- Closes the cable chamber at the elbow end of a robot's upper arm.
- Datum: the elbow axis, seen square to the arm's flat side.
- Opening: a 99 mm radius round the axis at the top. The sides widen to 104 mm either way at a straight lower edge, 98 mm below the axis.
- A milled land 22 mm wide surrounds it and may be drilled and tapped. A rebate 5.5 wide and 1.6 deep at the opening's edge holds a 2 mm gasket.
- Fitters check the cables on the axis through a Ø80 hole, closed by a Ø120 cap with six M5 screws on Ø106 and its own gasket.
- Solvent spray outside, up to 4 kPa of air inside, IP65.
- 200 a year.

A flat plate does the job, because the land is flat and 4 kPa loads it with only some 160 N. It is laser cut from 5052 aluminium, so the shape costs no tooling, and painted.

The outline follows the land: a 121 mm radius at the top and 255 mm across at the foot, with 14 mm corners. Thickness is set by the inspection cap, whose six M5 screws need threads in this plate. At 6.35 mm they get nearly eight pitches; a 3 mm sheet would give under four.

Twelve M5 screws hold the cover, 55 to 77 mm apart. They stand outside the gasket. Only the cap's threads lead into the chamber, and thread locker seals them. The plate bears on the metal land, which fixes the gasket's squeeze at 0.4 mm however hard a fitter pulls. The Ø80 hole is cut in the same run.

The part in CadQuery (millimetres):

```python
"""Head cover. The origin is on the shoulder axis, 1000 below the elbow axis; z = 0 lies on the arm's land and z points outward."""

import math
import cadquery as cq

UPPER_ARM = 1000
CLEAR = {3: 3.4, 4: 4.5, 5: 5.5, 6: 6.6, 8: 9, 10: 11, 12: 13.5}


def sind(angle):
    return math.sin(math.radians(angle))


def cosd(angle):
    return math.cos(math.radians(angle))


def tand(angle):
    return math.tan(math.radians(angle))


def polar(radius, angle):
    return radius * cosd(angle), radius * sind(angle)


def circle_of(radius, count, first=0):
    return [polar(radius, first + 360 * k / count) for k in range(count)]


def both_sides(spots):
    """The spots and their mirror images across the second axis."""
    return [*spots, *[(-u, v) for u, v in spots if abs(u) > 1e-6]]


COVER_THICK = 6.35
CAP_HOLE = 40
CAP_SPOTS = circle_of(53, 6, 30)
TOP_COVER_SPOTS = both_sides([(0, 890), (55, 890), (116, 892), (114, 953), *[(u, UPPER_ARM + v) for u, v in (polar(110, a) for a in (10, 49, 90))]])

u, v = polar(121, 3)
low = 880
flank = u + (UPPER_ARM + v - low) * tand(3)

cover = (
    cq.Workplane("XY")
    .moveTo(u, UPPER_ARM + v)
    .lineTo(flank, low)
    .lineTo(-flank, low)
    .lineTo(-u, UPPER_ARM + v)
    .threePointArc((0, UPPER_ARM + 121), (u, UPPER_ARM + v))
    .close()
    .extrude(COVER_THICK)
    .edges("|Z")
    .edges("<Y")
    .fillet(14)
)

result = (
    cover
    .faces(">Z").workplane(origin=(0, 0, COVER_THICK))
    .pushPoints(TOP_COVER_SPOTS)
    .hole(CLEAR[5])
    .faces(">Z").workplane(origin=(0, UPPER_ARM, COVER_THICK))
    .hole(2 * CAP_HOLE)
    .faces(">Z").workplane(origin=(0, UPPER_ARM, COVER_THICK))
    .pushPoints(CAP_SPOTS)
    .hole(5)
)
```
